At the back of a robot servo, a nylon ring turns freely with the robot's link, and this fixed cap is what it turns on and what keeps it from coming off. Taking z = 0 at the ring's outer face, the ring has a recess 12 mm across down to z 1.1 and then a 10.2 mm bore to z 3.9, and it can move 0.2 mm inward before the case stops it; the cap stands on the case's floor at z 4.9, in a 10.2 mm seat, where a key 1.6 mm wide and 0.8 high reaches 1.2 mm inward on the −x side and a well 2.2 mm wide and 0.6 deep lies at y 3.7. One 2.5 mm screw on the axis, head 4.4 x 1.8, holds it against 15 N from the link, and three 1.9 mm wires arrive from +x, in a groove in the case's floor that goes down to z 6.3 and ends at x 2.4, 4.8 mm wide, and leave through the middle, past z = 0. Indoor use; 100,000 a year.

Acetal slides well on nylon without grease, so the cap is its own bearing: a 9.9 mm journal with 0.3 mm of play in the ring. An 11.6 mm flange, 0.7 thick, holds the ring in and stands 0.1 mm off the floor of its recess. The cap is 4.6 mm high, so its face lies 0.3 below the ring's, and still 0.1 below when the link pushes the ring in by its 0.2 mm. With a 0.9 flange and a height of 4.8, the cap would then stand 0.1 proud and rub on any link that covers its rim.

The wires decide the rest. The cap is a cup, 7.6 mm inside with a 1.2 mm floor, which sinks the screw head 1.6 mm below the face. A notch that widens at 78° cuts the +x side through its whole height, so the wires enter sideways and leave over the head. A recess for the key keeps the notch turned toward them.

Injection moulding forms it all along one axis. The gate sits on the inner end over the well, so its stub can't lift the cap off the floor.

The model, in CadQuery:

```python
"""Idler cap. z = 0 is its outer face, 0.3 mm inside the ring's; z runs into the case."""

from math import radians, tan
import cadquery as cq

draft = 0.6
skin = 1.2
lead_in = 0.3
screw_hole_d = 2.7
band_x0 = 9
groove = ((2.4, 2.4), (band_x0 + 0.2, 6.6))  # the case's cable groove: x and half width at its inner end, then at its outer end
idler_proud = 2
idler_bore = 10.2
cap_flange_d, cap_flange_h, cap_cup_d, cap_floor_z, idler_play = 11.6, 0.7, 7.6, 2.9, 0.2
cap_h = cap_floor_z + idler_proud - idler_play - 0.1  # its face stays 0.1 inside the ring's when the ring is pushed in
journal_play = 0.3
cap_notch_angle, cap_key = 80, (1.2, 1.6, 0.8)


def wedge_plan(narrow, wide, x_end):
    """A trapezoid on the centre line that widens toward +x and runs on to x_end."""
    half = [narrow, wide, (x_end, wide[1])]
    return [(x, -y) for x, y in half] + half[::-1]


def cap_notch():
    """The way of the bus cable through the idler cap"""
    (x, y), r = groove[0], cap_flange_d / 2
    plan = wedge_plan((x - 0.1, y), (r, y + (r - x) * tan(radians(cap_notch_angle / 2))), band_x0)
    inner_face = cq.Plane(origin=(0, 0, cap_h), xDir=(1, 0, 0), normal=(0, 0, -1))
    return cq.Workplane(inner_face).polyline(plan).close().extrude(cap_h, taper=draft)


body_r, floor, hole_r = (idler_bore - journal_play) / 2, cap_h - skin, screw_hole_d / 2
cap = (
    cq.Workplane("XZ")
    .polyline([(cap_cup_d / 2, 0), (cap_flange_d / 2, 0), (cap_flange_d / 2, cap_flange_h), (body_r + 0.02, cap_flange_h),
               (body_r - 0.02, cap_h - lead_in), (body_r - lead_in, cap_h), (hole_r, cap_h), (hole_r, floor), (cap_cup_d / 2 - 0.1, floor)])
    .close()
    .revolve(360, (0, 0), (0, 1))
    .cut(cap_notch())
)

# Recess for the shell's key
key_recess = (
    cq.Workplane("XY", origin=(-idler_bore / 2, 0, cap_h - cap_key[2] - idler_play))
    .rect(2 * (cap_key[0] + idler_play), cap_key[1] + idler_play)
    .extrude(cap_key[2] + idler_play)
)
cap = cap.cut(key_recess)

result = cap
```
